- Insulating body of one 5 A terminal pole with two wire entries, facing -y and +y. Self-extinguishing; no finger contact.
- Datum: pole centre; heights z from the case's base, mm.
- Case bay: x -3.6 to 4.95, y ±15.6, floor z 57.3. End openings 6.5 wide, z 58.8 to 71.5, outer faces y ±16.8. At the top, z 78.55 to 80, the bay widens to x ±4.95.
- Contact strip: 3.8 x 25.8 x 1.5, underside z 66.9; a 4-wide tang reaches x 4.4, a tag leaves towards -x.
- Two cages at y ±9.3: 6.6 wide, 6 long, 1 mm floor with its top at z 62.9, rising 4. Outward guards reach 4.5 from the cage's centre and 4.6 down.
- M3 screws above them: heads 5.5 x 2, underside z 76.4; driven, and the strip probed, from above.
- Wire to 4 mm².
- 120,000 yearly.

Strip, cages and screws have to go in together, so the body is open on its -x side and is pushed over them; the bay's wall then closes it. That also suits moulding in PA6 V0, with slides for the wire funnels and the top holes.

Each cage pocket is 6.4 mm long for a 6 mm cage, which guides it and keeps it from turning. The driver holes are about 4.4 mm at the bottom, smaller than the 5.5 mm heads. The screws stay captive, and a screw turned back pushes its cage down.

The funnel narrows from 5.1 x 10.7 to 4.6 x 5.9 mm. Its roof then slopes to 0.15 mm below the strip, so a wire can't catch on the strip's edge. A 12 mm finger can't enter.

The tang's slot tapers and grips it. Noses 6.3 mm wide fill the case openings, and a 9.4 mm lid covers the top.

The part in build123d (millimetres):

```python
"""Terminal carrier."""

from math import radians, tan
from build123d import *

DRAFT = 0.5
SLOPE = tan(radians(DRAFT))
WALL, THIN_WALL, FACE_WALL = 1.5, 1.2, 2
PLAY = 0.1
LEDGE = 58.8
STEP = 16.8
BAY = STEP - THIN_WALL
SCREW_Y = 9.3
LID_W, LID_T, LID_TOP, NOSE_W, NOSE_TOP = 9.4, 1.1, 79.9, 6.3, 71.4
SOLE = 57.5  # the carrier's underside
MOUTH, THROAT, THROAT_Y, ENTRY_Z = (5.1, 10.7), (4.6, 5.9), 14.4, 65.3
LEAD_IN, LEAD_IN_ANGLE = 0.4, 20  # at the mouths of bays and pockets
ACCESS_D, ACCESS_FLARE = 4.2, 15  # at the screw's head; 5 at the top
PROBE_W, PROBE_L = 5.3, 7.6
STRIP_T, STRIP_W, STRIP_L, STRIP_Z = 1.5, 3.8, 25.8, 66.9
TANG_W = 4
LINTEL_Y, LINTEL_Z = STRIP_L / 2 + 0.4, STRIP_Z - 0.15  # the entry's roof ends under the strip's edge
CAGE_W, CAGE_L, CAGE_Z = 6.6, 6, 62.9  # the wire lies at CAGE_Z
CAGE_T, CAGE_R = 1, 0.5  # thick enough to be tapped
GUARD_H = 4.6
SCREW_L = 8
SCREW_HEAD_H = 2
SCREW_Z = STRIP_Z + STRIP_T + SCREW_L


def span(x0, x1, y0, y1, mode=Mode.ADD):
    """A rectangle by its edges."""
    with Locations(((x0 + x1) / 2, (y0 + y1) / 2)):
        Rectangle(abs(x1 - x0), abs(y1 - y0), mode=mode)


def drafted(sketch, amount, angle=DRAFT, mode=Mode.ADD):
    """Extrudes the sketch just drawn with draft: it narrows on its way, or widens at a negative angle."""
    plane = sketch.workplanes[0]
    way = Plane(plane.origin, z_dir=plane.z_dir * amount)
    for prism in extrude(amount=amount, dir=plane.z_dir, mode=Mode.PRIVATE).solids():
        sides = [f for f in prism.faces() if abs(f.normal_at().dot(way.z_dir)) < 0.01]
        add(prism.draft(sides, way, angle), mode=mode)


def lead_in(plane, x0, x1, y0, y1):
    """Flares the mouth of a rectangular room."""
    with BuildPart() as flare:
        with BuildSketch(plane) as mouth:
            span(x0 - LEAD_IN, x1 + LEAD_IN, y0 - LEAD_IN, y1 + LEAD_IN)
        drafted(mouth, 4 * LEAD_IN, LEAD_IN_ANGLE)
    return flare.part


def carrier_room():
    """Pockets for cages, screws and strip, open toward -x"""
    inner, outer, end = SCREW_Y - CAGE_L / 2 - 2 * PLAY, SCREW_Y + CAGE_L / 2 + 2 * PLAY, STRIP_L / 2 + 2 * PLAY
    stop, roof = CAGE_Z - CAGE_T - NOSE_W * SLOPE, SCREW_Z + SCREW_HEAD_H + 3 * PLAY
    side, slot = Plane.YZ.offset(-NOSE_W / 2), (STRIP_Z - PLAY, STRIP_Z + STRIP_T + PLAY)
    back, tang = (NOSE_W + STRIP_W) / 2 + PLAY, (-TANG_W / 2, TANG_W / 2, STRIP_Z, STRIP_Z + STRIP_T)
    with BuildPart() as room:
        with BuildSketch(side) as pockets:
            span(inner, outer, stop, roof)
            span(outer, outer + CAGE_R + CAGE_T, CAGE_Z - GUARD_H - 2 * PLAY, LINTEL_Z)  # the guard's slot
            span(0, inner - WALL, SOLE + WALL, STRIP_Z - FACE_WALL)  # coring
            span(0, inner - WALL, STRIP_Z + STRIP_T + WALL, LID_TOP - FACE_WALL)
            span(inner, outer - WALL, SOLE + WALL, stop - WALL)
            mirror(about=Plane.YZ)
            fillet(pockets.vertices(), 0.4)
            for way in (-1, 1):  # the strip's ends lie behind the lintels
                span(way * SCREW_Y, way * end, CAGE_Z, STRIP_Z)
        drafted(pockets, (NOSE_W + CAGE_W + 3 * PLAY) / 2)
        with BuildSketch(side) as seat:
            span(-end, end, *slot)
        drafted(seat, back)
        with BuildSketch(side) as grip:  # the tang's slot
            span(*tang)
        drafted(grip, (NOSE_W + LID_W) / 2)
        for edges in ((-SCREW_Y, SCREW_Y, *slot), (inner, SCREW_Y, stop, SCREW_Z), (-SCREW_Y, -inner, stop, SCREW_Z)):
            add(lead_in(side, *edges))
        add(lead_in(side.offset(back), *tang))
    return room.part


def funnel(over=0):
    """The wire entry toward -y. Behind the throat its roof runs on down to the lintel, and leads the wire under the strip."""
    with BuildPart() as entry:
        with BuildSketch(Plane.XZ.offset(LINTEL_Y)):
            span(-THROAT[0] / 2, THROAT[0] / 2, ENTRY_Z - THROAT[1] / 2, LINTEL_Z - PLAY)
        for y, size in ((THROAT_Y, THROAT), (STEP - PLAY, MOUTH)):
            with BuildSketch(Plane.XZ.offset(y)), Locations((0, ENTRY_Z)):
                Rectangle(*size)
        loft(ruled=True)
        if over:
            extrude(entry.faces().sort_by(Axis.Y)[0], over)
    return entry.part


def top_holes(over=0):
    """Two screwdriver holes, smaller than the heads, and the shaft down to the strip for a test probe."""
    roof = SCREW_Z + SCREW_HEAD_H
    with BuildPart() as holes:
        with BuildSketch(Plane.XY.offset(roof)) as access, GridLocations(0, 2 * SCREW_Y, 1, 2):
            Circle(ACCESS_D / 2)
        drafted(access, LID_TOP - roof, -ACCESS_FLARE)
        with BuildSketch(Plane.XY.offset(STRIP_Z + STRIP_T)) as shaft:
            Rectangle(PROBE_W - 0.4, PROBE_L - 0.4)
        drafted(shaft, LID_TOP - STRIP_Z - STRIP_T, -1)
        if over:
            extrude(holes.faces().group_by(Axis.Z)[-1], over)
    return holes.part


end, side = BAY - PLAY, Plane.YZ.offset(-NOSE_W / 2)
with BuildPart() as carrier:
    with BuildSketch(side) as block:
        span(-end, end, SOLE, LID_TOP)
        chamfer(block.vertices().group_by(Axis.Y)[0], 2 * LEAD_IN)
    drafted(block, (NOSE_W + LID_W) / 2)
    with BuildSketch(side) as noses:  # noses
        span(-STEP + PLAY, STEP - PLAY, LEDGE + PLAY, NOSE_TOP)
    drafted(noses, NOSE_W)
    with BuildSketch(side) as lid:  # the lid reaches over the partition
        span(-end, end, LID_TOP - LID_T, LID_TOP)
    drafted(lid, (NOSE_W - LID_W) / 2)
    add(carrier_room(), mode=Mode.SUBTRACT)
    add(top_holes(), mode=Mode.SUBTRACT)
    entry = funnel()
    with PolarLocations(0, 2):
        add(entry, mode=Mode.SUBTRACT)

result = carrier.part
```
